This is the rest to which the wearer's thumb is strapped on a hand exoskeleton, 24 a year.

It is held from behind by an upright bracket with a flat front face. Two M3 screws come forward through that face, 12 and 19.5 mm above the datum, which is the foot of the face. About 6 mm of each screw stands out of it. Seen from behind, a cheek of the bracket stands up to 6 mm ahead of the face on the right, 6.7 mm from the line through the screws; the rest lies beside it and is kept square by it.

The thumb lies ahead of the bracket. Its back starts about 11 mm below the datum and falls 7 degrees towards the tip, and 10 mm of foam goes between thumb and rest. The thumb is 20 mm thick. A strap 17 mm wide holds it, centred 37 mm ahead of the bracket's face.

In a firm pinch the thumb pushes up at the strap with 27 N, for seconds at a time. The foam should be backed for nearly 60 mm.

The rest is a cantilever: a blade over the thumb and a lug against the bracket. The blade is 58 mm long, 13 mm wide and 3.6 mm thick, and droops 7 degrees with the thumb. Where the 10 mm blend into the lug ends, 27 × 23.6 / 28 mm³ gives 23 MPa, against 35 for PETG along its layers.

The lug is harder. It is 4.2 mm thick, and a 4 mm hole for a heat-set insert leaves 26.5 mm³ for 27 × 35.7 N mm, or 36 MPa. So a boss 8.6 mm wide on its front makes it 6 mm thick round both inserts and runs out into the blend. The inserts sit in the boss's front, where the screws pull them into the plastic.

It is printed solid on edge, so that the layers run from the blade round into the lug and the corner isn't loaded across them.

The model, in CadQuery:

```python
"""Thumb splint."""

import math
import cadquery as cq

M3_RUN = 3.2
INSERT_D, INSERT_L = 4, 4
LEAD_IN = 0.3
SPLINT_EDGE = 0.8
LUG_SCREWS = (12, 19.5)
LUG_H = 25
LUG_T = 4.2
LUG_ROOT = 10
LUG_BOSS_W, LUG_BOSS_T = 8.6, 6  # a boss on the lug's front makes up for the inserts' holes
BLADE_L, BLADE_T, BLADE_W, BLADE_DROOP, BLADE_TOP = 58, 3.6, 13, 7, 3  # blade and lug are thick enough for the pinch


def sin(a):
    return math.sin(math.radians(a))


def cos(a):
    return math.cos(math.radians(a))


def tan(a):
    return math.tan(math.radians(a))


LUG_INSERTS = [(z, 0) for z in LUG_SCREWS]

tip = lambda down: (-LUG_T - BLADE_L * cos(BLADE_DROOP) + down * sin(BLADE_DROOP), BLADE_TOP - BLADE_L * sin(BLADE_DROOP) - down * cos(BLADE_DROOP))
heel = BLADE_TOP - BLADE_T / cos(BLADE_DROOP) + LUG_T * tan(BLADE_DROOP)

part = (
    cq.Workplane("XZ")
    .polyline([tip(0), tip(BLADE_T), (0, heel), (0, LUG_H), (-LUG_T, LUG_H), (-LUG_T, BLADE_TOP)])
    .close()
    .extrude(BLADE_W / 2, both=True)
    .edges(cq.selectors.NearestToPointSelector((-LUG_T, 0, BLADE_TOP)))
    .fillet(LUG_ROOT)
    .faces("<X")
    .edges("|Y")
    .fillet(SPLINT_EDGE)
    .faces(">Z")
    .edges("|X")
    .fillet(BLADE_W / 2 - 0.5)
)

boss_bottom, boss_top = BLADE_TOP, LUG_SCREWS[1] + LUG_BOSS_W / 2
boss = (
    cq.Workplane("YZ")  # runs out into the blend
    .center(0, (boss_bottom + boss_top) / 2)
    .slot2D(boss_top - boss_bottom, LUG_BOSS_W, 90)
    .extrude(-LUG_BOSS_T)
)

result = (
    part.union(boss)
    .copyWorkplane(cq.Workplane("ZY", origin=(-LUG_BOSS_T, 0, 0)))
    .pushPoints(LUG_INSERTS)
    .cskHole(INSERT_D, INSERT_D + 2 * LEAD_IN, 90, depth=INSERT_L + 0.2)
    .pushPoints(LUG_INSERTS)
    .hole(M3_RUN)
)
```
